The wiring of a robot's upper arm lies in an open channel that has to be shut against dust and opened for service. Measured along the arm from the shoulder axis, the channel's mouth runs from 66 to 190 mm and is 60 mm wide. Round it is a flat seat, 82 mm wide, from 59.5 to 209.5 mm, sunk 2 mm below the hubs at both ends. Seen from outside with the elbow up, M4 threads lie 35.5 mm right of centre at 67, 101, 135, 169 and 203 mm, and 35.5 mm left at the same heights except 101. The arm swings fast, so grams count. 800 a year.

This cover moves with the arm, so it is aluminium: 2 mm 5052 sheet, laser cut and painted. In steel it would weigh almost three times as much.

It measures 80 x 149 mm, from 60 to 209 mm along the arm, which leaves 0.5 mm at each end of the seat and 1 mm at each side. On a gasket squeezed to 0.7 mm it stands 0.7 mm above the hubs.

The lap beside the channel is 10 mm a side, and the holes, Ø4.5, sit near the middle of it. Along the sides, screws 34 mm apart press thin sheet evenly on the foam, but for one gap of 68 mm on the left. Across each end the screws are 71 mm apart, and at the shoulder end the lap is only 6 mm. That end is the first place to look if dust gets in, and the gap on the left is the second.

The part in FreeCAD (millimetres):

```python
"""Upper arm cover."""

import FreeCAD as App
import Part
from FreeCAD import Vector

CLEAR = {3: 3.4, 4: 4.5, 5: 5.5, 6: 6.6, 8: 9}

SHEET = 2
ARM_COVER, ARM_ROWS = (80, 60, 209), [67 + 34 * k for k in range(5)]
ARM_SPOTS = [(-35.5, y) for y in ARM_ROWS[:1] + ARM_ROWS[2:]] + [(35.5, y) for y in ARM_ROWS[::-1]]


def oblong(x0, x1, y0, y1, thickness, r):
    box = Part.makeBox(x1 - x0, y1 - y0, thickness, Vector(x0, y0, 0))
    corners = [e for e in box.Edges if abs(e.CenterOfMass.z - thickness / 2) < 0.01]
    return box.makeFillet(r, corners)


def rods(spots, d, z0, z1):
    return [Part.makeCylinder(d / 2, z1 - z0, Vector(x, y, z0)) for x, y in spots]


w, z0, z1 = ARM_COVER

cover = oblong(-w / 2, w / 2, z0, z1, SHEET, 2)
result = cover.cut(rods(ARM_SPOTS, CLEAR[4], -1, SHEET + 1))
Part.show(result)
```
